- Last intermediate gear before a robot wheel's output gear.
- Turns on a fixed steel pin of 2 mm, at 533 rpm. Datum: z along the pin.
- Room along the pin: from z 3.0, where another gear's 9 teeth (tip radius 2.95 mm) turn faster, to the housing's wall at z 8.1.
- The output shaft's axis is parallel, 11.25 mm away. On it sit:
  - the driver, nylon, 18 teeth, module 0.5, unshifted, up to z 5.3; ratio 1.5 to 1;
  - the output gear, 32 teeth, unshifted, tip radius 8.6 mm, z 5.45 to 7.85; ratio 2.67 to 1.
- Worst load: the wheel stalled at 110 N mm, so 13.8 N between this part and the output gear.
- Greased for life, indoors; 40,000 a year.

The ratios give 27 teeth toward the driver and 12 toward the output. The first pair fits the 11.25 mm exactly. The second would sit at 11.0 mm, so I shift the 12 teeth outward by 0.5 module, which makes up the 0.25 mm and thickens their roots.

Those 12 teeth take the hardest load in the box: 13.8 / (2.4 x 0.5 x 0.3) = 38 MPa at stall. Acetal, at some 65 MPa, bears that and runs well on steel. The part is moulded in one piece.

The 27-tooth wheel is 1.7 mm wide and ends 0.6 mm before the output gear. The pinion runs on to z 7.95. Play is 0.15 mm at each end, and the bore is 2.15 mm. The gate lies in a well at a radius of 4.5 mm, outside the track of the faster gear's teeth.

The model, in CadQuery:

```python
"""Second gear."""

import math
import cadquery as cq

BOX_T = 18.8
BOX_WALL = 1.3
FACE = BOX_T / 2
FLOOR = FACE - BOX_WALL
PIN_D = 2
PIN_PLAY = 0.15
END_PLAY = 0.15
LEAD_IN = 0.3
MODULE, PRESSURE, BACKLASH = 0.5, 20, 0.1
SECOND_WHEEL, SECOND_PINION = (27, 0, 1, 1.25), (12, 0.5, 0.85, 1.45)
SECOND_Z, SECOND_W = 3.15, 1.7
SECOND_GATE_R = 4.5
GATE_WELL_D = 2
GATE_WELL_H = 0.5
PIN_BORE = PIN_D + PIN_PLAY


def polar(radius, radians):
    return radius * math.cos(radians), radius * math.sin(radians)


def spur(teeth, shift, addendum, dedendum):
    """Involute teeth, one of them on +x."""
    pitch, alpha = MODULE * teeth / 2, math.radians(PRESSURE)
    base, root = pitch * math.cos(alpha), pitch - MODULE * (dedendum - shift)
    tip = pitch + MODULE * (shift + addendum)
    thick = MODULE * (math.pi / 2 + 2 * shift * math.tan(alpha)) - BACKLASH / 2

    def half(r):
        angle = math.acos(min(base / r, 1))
        return thick / (2 * pitch) + math.tan(alpha) - alpha - math.tan(angle) + angle

    step = 2 * math.pi / teeth
    radii = [base + (tip - base) * k / 4 for k in range(5)]
    outline = level(SECOND_Z).moveTo(*polar(root, -half(base)))
    for k in range(teeth):
        mid = k * step
        rising = [polar(r, mid - half(r)) for r in radii]
        falling = [polar(r, mid + half(r)) for r in reversed(radii)]
        outline = (
            outline.lineTo(*rising[0])
            .spline(rising[1:], includeCurrent=True)
            .threePointArc(polar(tip, mid), falling[0])
            .spline(falling[1:], includeCurrent=True)
            .lineTo(*polar(root, mid + half(base)))
            .threePointArc(polar(root, mid + step / 2), polar(root, mid + step - half(base)))
        )
    return outline.close()


def level(z):
    return cq.Workplane("XY", origin=(0, 0, z))


wheel = spur(*SECOND_WHEEL).extrude(SECOND_W)
pinion = spur(*SECOND_PINION).extrude(FLOOR - END_PLAY - SECOND_Z)
gate_well = level(SECOND_Z).center(SECOND_GATE_R, 0).circle(GATE_WELL_D / 2).extrude(GATE_WELL_H)

result = (
    wheel.union(pinion)
    .faces(">Z")
    .workplane(origin=(0, 0, 0))
    .hole(PIN_BORE)
    .faces(">Z")
    .edges("%CIRCLE")
    .edges(cq.selectors.RadiusNthSelector(0))
    .chamfer(LEAD_IN)
    .cut(gate_well)
)
```
